The fork carriage of a pallet stacker runs in the mast on four rollers, two on each side. Design the plate that holds one side's pair and joins it to the carriage's back plate. One pattern must serve left and right.

Measure heights from the floor with the forks down, and depth forward from the back plate's front face. The rollers' stubs are 60 mm in diameter, go 14 into your plate and are welded in. The lower is at height 120 and depth 85, the upper at 405 and 84. Each stub's inner end has an adjusting screw that must stay in reach. The roller's middle is 33.5 outside your plate.

At full load each roller pushes with 13.6 kN, the upper forward and the lower backward. A 20 mm plate that takes the lifting force is welded to your inner face between 415 and 435. A support leg's top is at 75, partly underneath. Mast ties pass at depth 155. Needed: 80 a year.

Two opposite pushes 285 apart have to reach the back plate as a couple. A flat plate on edge does this well. Over its 373 mm welded edge the couple gives 13.6 kN x 285 / (20 x 373² / 6) = 8 MPa. The rollers' overhang asks for more: each push acts 33.5 + 10 = 43.5 outside the plate's middle and bends it sideways. The lifting plate braces the upper stub, but nothing braces the lower. If only the 68 mm from the lower edge to the top of that hole carry it, they have 13.6 kN x 43.5 / (68 x 20² / 6) = 130 MPa, well under the 345 at which 20 mm S355 yields.

The stubs decide the thickness. They enter by 14, and 20 mm S355 leaves a recess 6 deep inside for a second weld, with the adjusting screw open in its middle. The lifting plate covers the top of the upper recess, so that weld can't run all round. The holes are 60.3, so that the stubs can be aligned before welding.

The plate reaches from 82 to 455 in height. Its lower edge clears the leg by 7. Only 8 mm remains under the lower hole, but the force there is horizontal. In front it ends at depth 134.5, which leaves about 20 ahead of the holes and 20 to the mast's ties.

The laser cuts outline and holes together, so their spacing needs no jig. The plate has no hand: the same blank fits either side.

CAD program (CadQuery, mm):

```python
"""Carriage side.

z is the height over the floor. y runs backward, and the back plate's front face is at y = 690, so a depth d lies at y = 690 - d.
"""

import cadquery as cq

MAST_Y = 535
RACE_W = 109
CHANNEL_T = 16
CHANNEL_DEPTH = RACE_W + 2 * CHANNEL_T
RACE_Y = MAST_Y + CHANNEL_DEPTH / 2
FORK_LOW = 90
FORK_T = 8
HEEL_Y = 705
BACK_T = 15
CARRIAGE_T = 20
CARRIAGE_Z = (FORK_LOW - FORK_T, 455)
ROLLER_Z = (120, 405)
STUB_D = 60
ROLLER_Y = RACE_Y - 0.5, RACE_Y + 0.5  # each is set toward the flange that it bears on, so that the play doesn't let the forks droop

BACK_Y = HEEL_Y - BACK_T

(low, high), front = CARRIAGE_Z, RACE_Y - 50
side = (
    cq.Workplane("YZ")
    .moveTo(front, low)
    .rect(BACK_Y - front, high - low, centered=False)
    .extrude(CARRIAGE_T)
    .faces("<Y")
    .edges("|X")
    .fillet(10)
)
bores = (
    cq.Workplane("YZ")
    .pushPoints(list(zip(ROLLER_Y, ROLLER_Z)))
    .circle((STUB_D + 0.3) / 2)
    .extrude(CARRIAGE_T)
)

result = side.cut(bores)
```
